This piece carries the round platter of a milling table on its reducer. It should also keep chips out of the pillar below. Measure heights from the reducer's output face.

- Output: 150 across, twelve M12 threads on a 116 circle. A sealing cap closes its middle, 2 below the face. The fixed case round it, 180 across, ends at −6.
- Screw heads on the fixed parts: up to −12 on a 212 circle, and up to −37 on a 268 circle.
- Pillar: 330 outside, 314 inside, top edge at −28.
- Platter: 780 across, 15 thick, 40 bore, countersunk M12 holes on the 116 circle. Its underside may be 40 high at most.
- A sprung gauge pin points at the axis at height 0, in line with one M12. It rests at 149.5 radius and strokes 6.
- Peak torque 3.1 kN m; wood and foam chips fall from above.
- 100 a year.

The hub joins two centred faces and acts as an umbrella. It is turned from 6061 and painted. The twelve M12 screws pass right through it, from platter to reducer, so it needs no threads and works in compression.

The disc is 35 thick between the two faces. Underneath, a recess 5 deep fits over the 150 output and centres the hub; its rim stays 1 above the fixed case. On top, a spigot of 39.94, 8 high, centres the platter.

Against chips, a skirt 12 thick hangs from the edge, 294 across. It ends at −34, which is 6 below the pillar's top edge and 10 inside its wall. It still clears the outer screw heads by 3.

The skirt alone would leave a slot 10 wide round it, open upward. The platter shades it from what falls straight down, but chips that bounce or blow in under the platter would drop into the pillar. So a brim, 322 across and 6 thick, stands out from the skirt and covers the slot. It turns 2 above the pillar's top edge and reaches 4 past the inside of its wall. The pillar is a pipe, whose diameter may be 1% off and its wall 10%: that takes up to 1.7 + 0.8, and leaves 1.5 of the 4. Dust and thin chips can still blow in sideways, through the gap of 2.

The brim needs a blank 28 wider. Its top, at −20, lies well below the gauge pin, but reaches out under it. So the hub goes on before the gauge, and the gauge is unscrewed before the hub is lifted off.

The 294 diameter leaves 2.5 to the resting gauge pin, and a notch 0.5 deep takes it at zero. A 20 bore runs through the middle; chips that fall into it stop on the reducer's cap.

CAD program (build123d, mm):

```python
"""Table hub. z is measured from the floor: the reducer's output face, the brief's height 0, is at z = 380."""

import math
from collections import namedtuple
from build123d import *

PZ = (0, 0, 1)
CLEAR = {3: 3.4, 4: 4.5, 5: 5.5, 6: 6.6, 8: 9, 10: 11, 12: 13.5, 16: 17.5, 20: 22, 24: 26}
SLIP = 0.06  # comes off a pilot that slides into its bore
Holes = namedtuple("Holes", "at out d depth kind pitch", defaults=(0,))  # mouths, and the way they look


def turned(r, angle, centre=(0, 0)):
    return centre[0] + r * math.cos(math.radians(angle)), centre[1] + r * math.sin(math.radians(angle))


def circle_of(count, d, first=0, centre=(0, 0)):
    return tuple(turned(d / 2, first + k * 360 / count, centre) for k in range(count))


def at_z(z, *points):
    return [(x, y, z) for x, y in points or [(0, 0)]]


def plain(at, out, d, depth):
    return Holes(at, out, d, depth, "through")


def notch(at, out):
    return Holes(at, out, 6, 0.5, "blind")  # the drill's cone takes a gauge's pin


def on_round(d, angle, *zs):
    return [(*turned(d / 2, angle), z) for z in zs], (*turned(1, angle), 0)


Reducer = namedtuple("Reducer", "od body hub length front flange pcd count m out out_m input feed ratio rated peak kg")
TABLE_GEAR = Reducer(230, 180, 150, 80, 20, 25, 212, 12, 8, circle_of(12, 116), 12, 32, 100, 161, 1225, 3060, 15)
GEAR_PILOT = 5  # depth of the recess that centres an output
DRIVE_SEAT = 335
TABLE_OUT_Z = DRIVE_SEAT + TABLE_GEAR.flange + TABLE_GEAR.front
HUB_D = 294
HUB_Z = 346
BRIM_D, BRIM_Z, BRIM_T = 322, 354, 6  # covers the slot between skirt and pillar, 2 above the pillar's edge
PLATTER_Z = 415
PLATTER_T = 15
HUB_HOLES = plain(at_z(PLATTER_Z, *TABLE_GEAR.out), PZ, CLEAR[12], PLATTER_Z - TABLE_OUT_Z)
PLATTER_PILOT = Holes(at_z(PLATTER_T), PZ, 40, PLATTER_T, "ream")
TABLE_NOTCH = notch(*on_round(HUB_D, 90, TABLE_OUT_Z))


def figure(corners, plane=Plane.XY):
    """A sketch through corners (x, y) or (x, y, radius)."""
    points = [c[:2] for c in corners]
    if sum(a[0] * b[1] - a[1] * b[0] for a, b in zip(points, points[1:] + points[:1])) < 0:
        points.reverse()
    with BuildSketch() as sketch:
        Polygon(*points, align=None)
        for corner in corners:
            if len(corner) > 2:
                fillet(sketch.vertices().sort_by_distance((*corner[:2], 0))[0], corner[2])
    return plane * sketch.sketch


def spun(corners, at=(0, 0, 0), way=PZ):
    """A round body from its half section (r, z) or (r, z, radius)."""
    return Plane(at, z_dir=way) * Solid.revolve(figure(corners, Plane.XZ).face(), 360, Axis.Z)


def stepped(*corners):
    """A half section (r, z) from corners (diameter, z) or (diameter, z, chamfer)."""
    points, out = [Vector(c[0] / 2, c[1]) for c in corners], []
    for k, (corner, p) in enumerate(zip(corners, points)):
        out += [p + (q - p).normalized() * corner[2] for q in (points[k - 1], points[(k + 1) % len(points)])] if len(corner) > 2 else [p]
    return [(p.X, p.Y) for p in out]


def drill_size(holes):
    """Diameter and full depth of the drill that starts these holes."""
    if holes.pitch:
        return round(holes.d - holes.pitch + 0.01, 1), holes.depth + 3 * holes.pitch * (holes.kind == "blind tap")
    if "ream" in holes.kind:
        return round(holes.d - 0.17, 1), holes.depth + 0.5 * (holes.kind == "blind ream")
    return holes.d, holes.depth


def drilled(*patterns):
    """The rooms of holes; blind ones end in the drill's point."""
    rooms = []
    for holes in patterns:
        (core, deep), r = drill_size(holes), holes.d / 2
        mouth = [(0, 1), (2 * r, 1), (2 * r, 0), (r, -r)] if holes.kind == "countersink" else [(0, 1), (r, 1)]
        if "blind" in holes.kind:
            foot = ([(r, -holes.depth), (core / 2, -holes.depth), (core / 2, -deep)] if holes.pitch else [(r, -deep)]) + [(0, -deep - 0.3 * core)]
        else:
            foot = [(r, -deep - 1), (0, -deep - 1)]
        rooms += [spun(mouth + foot, at, holes.out) for at in holes.at]
    return rooms


TABLE_HUB = stepped((20, TABLE_OUT_Z), (TABLE_GEAR.hub, TABLE_OUT_Z), (TABLE_GEAR.hub, TABLE_OUT_Z - GEAR_PILOT, 0.5), (270, TABLE_OUT_Z - GEAR_PILOT), (270, HUB_Z, 1), (HUB_D, HUB_Z, 1),
                    (HUB_D, BRIM_Z), (BRIM_D, BRIM_Z, 1), (BRIM_D, BRIM_Z + BRIM_T, 1), (HUB_D, BRIM_Z + BRIM_T), (HUB_D, PLATTER_Z, 1),
                    (PLATTER_PILOT.d - SLIP, PLATTER_Z), (PLATTER_PILOT.d - SLIP, PLATTER_Z + 8, 1), (20, PLATTER_Z + 8))

with BuildPart() as hub:
    revolve(figure(TABLE_HUB, Plane.XZ), Axis.Z)
    add(drilled(HUB_HOLES, TABLE_NOTCH), mode=Mode.SUBTRACT)

result = hub.part
```
